Raising this lever by 70° must slide a server's lid 8 mm rearward; pressing it down draws the lid forward again and locks it. 50,000 a year, indoors, worked by hand. The slide can need 60 N.

Datum: the lever's pivot, x rearward, y up, z along the pin, mm.

- Pin: a 3 mm coiled spring pin, 3.2 when free, through 2.98 holes in the 1 mm housing walls at z ±11.3. It must turn with the lever, as its friction in those walls keeps the lever up.
- Lid: y 3 to 4, with an opening 20.6 wide from x −33 to 3.2. A notch 14 wide runs on from it to x −44.7 and lets a finger reach the lever's tip, so the edge at x −33 is there only beyond z ±7. The shut lever must not stand above it.
- Housing floor: y −8.7.
- A block on that floor stays still while the lid moves. Its pocket, 4.8 along x and 17 wide, 3.5 deep from y −5.2 down, lies at x 4 with the lid shut and x −4 with it open. The block's side rails, z ±8.5 to ±11.1, rise to y −1.7.

The 8 mm stroke and the 70° swing fix the tooth: at radius 7 it moves 2 × 7 × sin 35° = 8.0. It is a rounded tooth 4.6 thick, set 35° off the vertical when shut, so it passes evenly through the pocket. At 60 N the tip, 33 from the pin, needs 60 × 7 / 33 = 13 N.

The lever is 20 wide and flush with the lid. Below, its sides are cut back to 16.6 to pass between the block's rails.

A leg at the tip stands down into the housing and turns up again as a thin spring with a barb under the lid's edge. That spring is 1.3 thick and about 10 long, and clearing the 0.55 overlap strains it about 1%. This is why I take polycarbonate, flame-retardant and moulded.

The pin's hole is 2.95 over the middle 6, where it grips hardest, and widens to 3.08 at the hub's sides. The pin, 3.2 when free, is thus squeezed over all 16.6 of the hub, though less toward the sides. The two walls hold it over only 1 mm each, so it turns with the lever.

CAD program (OpenSCAD, mm):

```openscad
// Lid lever. Built about its pin, with x toward the rear and y up. The leg at its tip stands in the housing and carries a sprung catch, whose barb lies under the lid.

$fn = 96;
eps = 0.01;

T = 1;
DRAFT = 0.6;
RIM = 86;
POST_FOOT = 73;
LATCH_Z = 83;
LATCH_W = 20;
LATCH_L = 33;
LATCH_OPEN = 70;
TOOTH_R = 7;
TOOTH_D = 4.6;
TOOTH_W = 16.6;
CUP_FLOOR = POST_FOOT + 1.3;

top = RIM + T - LATCH_Z;
floor_y = CUP_FLOOR - LATCH_Z;
neck = TOOTH_D / 2 - 0.85;
tip = [
    [3.2, top], [4.4, floor_y + 1.4], [2.85, floor_y + 1.4], [1.6, top], [0.3, top],
    [0.4, top - 1.15], [-0.55, top - 1.15], [-0.55, top - 1.6], [0.7, top - 3.5],
    [1.7, floor_y], [6.5, floor_y], [5.5, top - 2.3]
];

function unit(v) = v / norm(v);
function left(v) = [-v.y, v.x];
function turned(p, a) = [p.x * cos(a) - p.y * sin(a), p.x * sin(a) + p.y * cos(a)];

// counterclockwise arc about c, from angle a to angle b
function arc(c, r, a, b) =
    let (n = ceil((b - a) * $fn / 360))
    [for (i = [0:n]) c + r * [cos(a + (b - a) * i / n), sin(a + (b - a) * i / n)]];

// where the ray from p through q leaves the circle about c
function leave(p, q, c, r) =
    let (u = unit(q - p), w = p - c, b = w * u)
    p + u * (sqrt(b * b - w * w + r * r) - b);

// the neck's flank runs from the hub to the round of the tooth
flank_in = [3, -2];
flank_out = [neck, 1.7 - TOOTH_R];
tooth_c = [0, -TOOTH_R];
hub_end = leave(flank_in, flank_out, [0, 0], top);
round_end = leave(flank_out, flank_in, tooth_c, TOOTH_D / 2) - tooth_c;
hub_a = atan2(hub_end.y, hub_end.x);
round_a = atan2(round_end.y, round_end.x);
flat_a = asin(1.35 / (TOOTH_D / 2));

tooth = concat(
    arc(tooth_c, TOOTH_D / 2, 180 - round_a, 180 + flat_a),
    arc(tooth_c, TOOTH_D / 2, -flat_a, round_a)
);
outline = concat(
    [for (p = tip) [p.x - LATCH_L, p.y]],
    arc([0, 0], top, 180 - asin((top - 2.3) / top), 180 - hub_a + LATCH_OPEN / 2),
    [for (p = tooth) turned(p, LATCH_OPEN / 2)],
    arc([0, 0], top, hub_a + LATCH_OPEN / 2, 90)
);

// corner q of a counterclockwise outline, moved inward by d; inner corners become arcs
function inset_corner(p, q, r, d) =
    let (
        u = unit(q - p),
        v = unit(r - q),
        turn = atan2(u.x * v.y - u.y * v.x, u * v),
        n = ceil(abs(turn) * $fn / 360)
    )
    turn < -0.01
        ? [for (i = [0:n]) q + d * turned(left(u), turn * i / n)]
        : [q + d * (left(u) + left(v)) / (1 + u * v)];

// extrudes a counterclockwise outline, narrowing upward by the draft angle
module drafted(points, h, draft) {
    n = len(points);
    // each upper point, with the index of the lower point it rises from
    upper = [
        for (i = [0:n - 1])
            for (p = inset_corner(points[(i + n - 1) % n], points[i], points[(i + 1) % n], h * tan(draft)))
                [p, i]
    ];
    m = len(upper);
    polyhedron(
        points = concat(
            [for (p = points) [p.x, p.y, 0]],
            [for (e = upper) [e[0].x, e[0].y, h]]
        ),
        faces = concat(
            [[for (i = [0:n - 1]) i]],
            [[for (j = [m - 1:-1:0]) n + j]],
            [for (j = [0:m - 1]) [upper[j][1], n + j, n + (j + 1) % m]],
            [
                for (j = [0:m - 1])
                    let (k = (j + 1) % m)
                    if (upper[j][1] != upper[k][1])
                        [upper[j][1], n + k, upper[k][1]]
            ]
        ),
        convexity = 8
    );
}

// clears the block's side rails
module rails() {
    translate([0, 0, TOOTH_W / 2])
        linear_extrude(height = (LATCH_W - TOOTH_W) / 2 + eps)
            polygon([[-8, -10], [8, -10], [8, 5], [-0.5, 5], [-0.5, 1.5], [-8, 1.5]]);
}

module bore() {
    depth = LATCH_W / 2 - 3;
    translate([0, 0, 3])
        cylinder(h = depth, r1 = 3.12 / 2 - depth * tan(DRAFT), r2 = 3.12 / 2);
}

module pin() {
    cylinder(h = 2 * LATCH_W, d = 2.95, center = true);
}

module half_lever() {
    difference() {
        drafted(outline, LATCH_W / 2, DRAFT);
        rails();
        bore();
    }
}

module lever() {
    difference() {
        union() {
            half_lever();
            mirror([0, 0, 1]) half_lever();
        }
        pin();
    }
}

lever();
```
